The frame carries the finger mechanism of a robot's left gripper. The datum is the last wrist axis, z, with fingers pointing to -y. Two fingers, 35 mm wide and centred on x = 14.5, swing on geared axles at y = -77, z = ±9, and on 3 mm link pins at y = -69, z = ±22. Each axle runs in a 10 mm bush on the servo's side and a 7 mm one opposite; the servo's pinion ends in a 5.5 mm bush at y = -53.8, z = 20.8. The servo's face is at x = -13.5, with M2.5 screws at y = -45.3, z = 10.8 and -6.7. A hand plate lies under z = -28, with M3 screws at x = ±10, y = -45.5 and -54.5, and 3 mm dowels between them. The servo's 3 mm lead comes up through the plate at x = 0, y = -51 and runs to the servo at y = -51, z = -14. Covers leave x = -45 to 37, y = -87 to -30, z = ±34, less the wrist's room, 41.5 mm in radius about the datum. M3 screws hold them to the frame: two on the servo's side at y = -77.5 and -63.5, z = -24, and two opposite at y = -54, z = ±12. 135 N at a fingertip puts 540 N on a link pin. 100 a year.

The gears only mesh well if both ends of each axle stay in line under load, so I put a cheek on either side of the fingers and mill everything from one block of 7075-T6. No joint can then shift the bores.

The cheeks are 4 mm thick and 37 mm apart, which leaves 1 mm beside the fingers. A link pin's 540 N is shared by two cheeks: 270 / (3 × 4) = 22.5 MPa in the hole, which the alloy bears easily. A 4 mm rear wall ties the cheeks together, and the front stays open for the fingers.

The foot is 9 mm thick, enough for M3 threads 8 mm deep, and its two dowel holes place the frame on the hand. A boss 5.5 mm high on one cheek brings the servo's face to its plane. Larger holes through boss and foot pass the servo's lead.

The part in build123d (millimetres):

```python
"""Left finger frame."""

import math
from functools import cache
from build123d import *

PIN_D = 3
REAMED = 0.02
FINGER_X = -14.5
FINGER_W = 35
KNUCKLE = (-69, 22)
CRANK = (-77, 9)
GEAR_MODULE = 1
SECTOR_TEETH = 40
PINION_TEETH = 12
MESH_ANGLE = 27
AXLE_BUSH = (8, 10)
TIP_BUSH = (5, 7)
PINION_BUSH = (4, 5.5)
FRAME_Y, FRAME_Z, FRAME_WALL, FRAME_R, FRAME_FOOT = (-84, -42), (-28, 30), 4, 6, (-58.5, -19)
GRIP_SERVO_X = 13.5
GRIP_SERVO_HOLES = (8.5, (-10, -27.5))
GRIP_LEAD = (-51, -14)
GRIP_LEAD_D = 7
GRIP_PORT_D, GRIP_PORT = 10, (-51.2, -13.8)  # the lead's way to the servo
HAND_SCREWS, HAND_DOWELS = tuple((x, y) for x in (-10, 10) for y in (-45.5, -54.5)), ((-10, -50), (10, -50))
HAND_LID_SCREWS = ((-54, -12), (-54, 12))
PALM_SCREWS = ((-77.5, -24), (-63.5, -24))
CUT = Mode.SUBTRACT
X, Y, Z = Vector(1, 0, 0), Vector(0, 1, 0), Vector(0, 0, 1)
WAY = {"x": X, "y": Y, "z": Z}
FAR = 700


def plane(axis, at):
    """The plane square to an axis, in which sketches count (y, z), (x, z) or (x, y); or a plane of its own, offset."""
    if isinstance(axis, Plane):
        return axis.offset(at)
    return {"x": Plane.YZ.offset(at), "y": Plane.XZ.offset(-at), "z": Plane.XY.offset(at)}[axis]


def polar(d, angles, centre=(0, 0)):
    return [(centre[0] + d / 2 * math.cos(math.radians(a)), centre[1] + d / 2 * math.sin(math.radians(a))) for a in angles]


def outline(*corners):
    """A polygon of corners (u, v), or (u, v, radius) where they are rounded."""
    with BuildSketch() as sketch:
        Polygon(*[c[:2] for c in corners], align=None)
        for u, v, radius in (c for c in corners if len(c) == 3):
            fillet(sketch.vertices().sort_by_distance((u, v, 0))[0], radius)
    return sketch.sketch


def oblong(u0, u1, v0, v1, radius=0):
    with BuildSketch() as sketch:
        with Locations(((u0 + u1) / 2, (v0 + v1) / 2)):
            RectangleRounded(abs(u1 - u0), abs(v1 - v0), radius) if radius else Rectangle(abs(u1 - u0), abs(v1 - v0))
    return sketch.sketch


def pad(sketch, axis, start, end, mode=Mode.ADD):
    way = axis.z_dir if isinstance(axis, Plane) else WAY[axis]
    extrude(plane(axis, start) * sketch, amount=end - start, dir=way, mode=mode)


def block(xs, ys, zs, mode=Mode.ADD):
    pad(oblong(*xs, *ys), "z", *zs, mode)


def rods(d, spots, axis, start, end, mode=Mode.ADD):
    with BuildSketch() as sketch:
        with Locations(*spots):
            Circle(d / 2)
    pad(sketch.sketch, axis, start, end, mode)


def holes(d, spots, axis, start, end):
    rods(d, spots, axis, start, end, CUT)


def mirrored(shape, about=Plane.YZ):
    with BuildPart() as piece:
        mirror(shape, about)
    return piece.part


BAY = (FINGER_X - FINGER_W / 2 - 1, FINGER_X + FINGER_W / 2 + 1)  # the fingers' slot, between the frame's cheeks
CHEEKS = (BAY[0] - FRAME_WALL, BAY[1] + FRAME_WALL)
PINION = polar(GEAR_MODULE * (SECTOR_TEETH + PINION_TEETH), [MESH_ANGLE], CRANK)[0]
GRIP_SERVO_SCREWS = [(PINION[0] + GRIP_SERVO_HOLES[0], PINION[1] + z) for z in GRIP_SERVO_HOLES[1]]


def both(spot):
    return [spot, (spot[0], -spot[1])]


def cheek_outline(grown=0, low=FRAME_Z[0]):
    return oblong(FRAME_Y[0] - grown, FRAME_Y[1] + grown, low - grown, FRAME_Z[1] + grown, FRAME_R + grown)


@cache
def make_right_finger_frame():
    """Two cheeks that bear axles and pins, a foot on the hand plate, and a boss for the servo."""
    (front, deck), rear, bottom = FRAME_FOOT, FRAME_Y[1], FRAME_Z[0]
    low, high = GRIP_SERVO_SCREWS[1], GRIP_SERVO_SCREWS[0]
    with BuildPart() as piece:
        pad(cheek_outline(), "x", *CHEEKS)
        block(CHEEKS, (front, rear), (bottom, deck))
        pad(outline((front, bottom), (rear, bottom), (rear, high[1] + 3.5, 3), (high[0] - 2, high[1] + 3.5, 3), (front, low[1], 3)), "x", CHEEKS[1], GRIP_SERVO_X)
        pad(oblong(*BAY, -FAR, rear - FRAME_WALL, FRAME_R), "z", deck, FAR, CUT)
        pad(oblong(*BAY, -FAR, front, FRAME_R), "z", bottom, deck, CUT)
        for (_, d), spots, ends in ((AXLE_BUSH, both(CRANK), (CHEEKS[1], BAY[1])), (PINION_BUSH, [PINION], (CHEEKS[1], BAY[1] - 3)), (TIP_BUSH, both(CRANK), (CHEEKS[0], BAY[0]))):
            holes(d + REAMED, spots, "x", *ends)
        holes(PIN_D + REAMED, both(KNUCKLE), "x", *CHEEKS)
        holes(2.5, GRIP_SERVO_SCREWS, "x", GRIP_SERVO_X, BAY[1] - 2)
        holes(3, PALM_SCREWS, "x", CHEEKS[1], BAY[1] - 2)
        holes(3, HAND_LID_SCREWS, "x", CHEEKS[0], BAY[0] + 2)
        holes(GRIP_PORT_D, [GRIP_PORT], "x", GRIP_SERVO_X, BAY[1] - FRAME_R)
        holes(GRIP_LEAD_D, [(0, GRIP_LEAD[0])], "z", bottom, deck)
        holes(3, HAND_SCREWS, "z", bottom, bottom + 8)
        holes(PIN_D + REAMED, HAND_DOWELS, "z", bottom, bottom + 6)
    return piece.part


@cache
def make_left_finger_frame():
    return mirrored(make_right_finger_frame())


result = make_left_finger_frame()
```
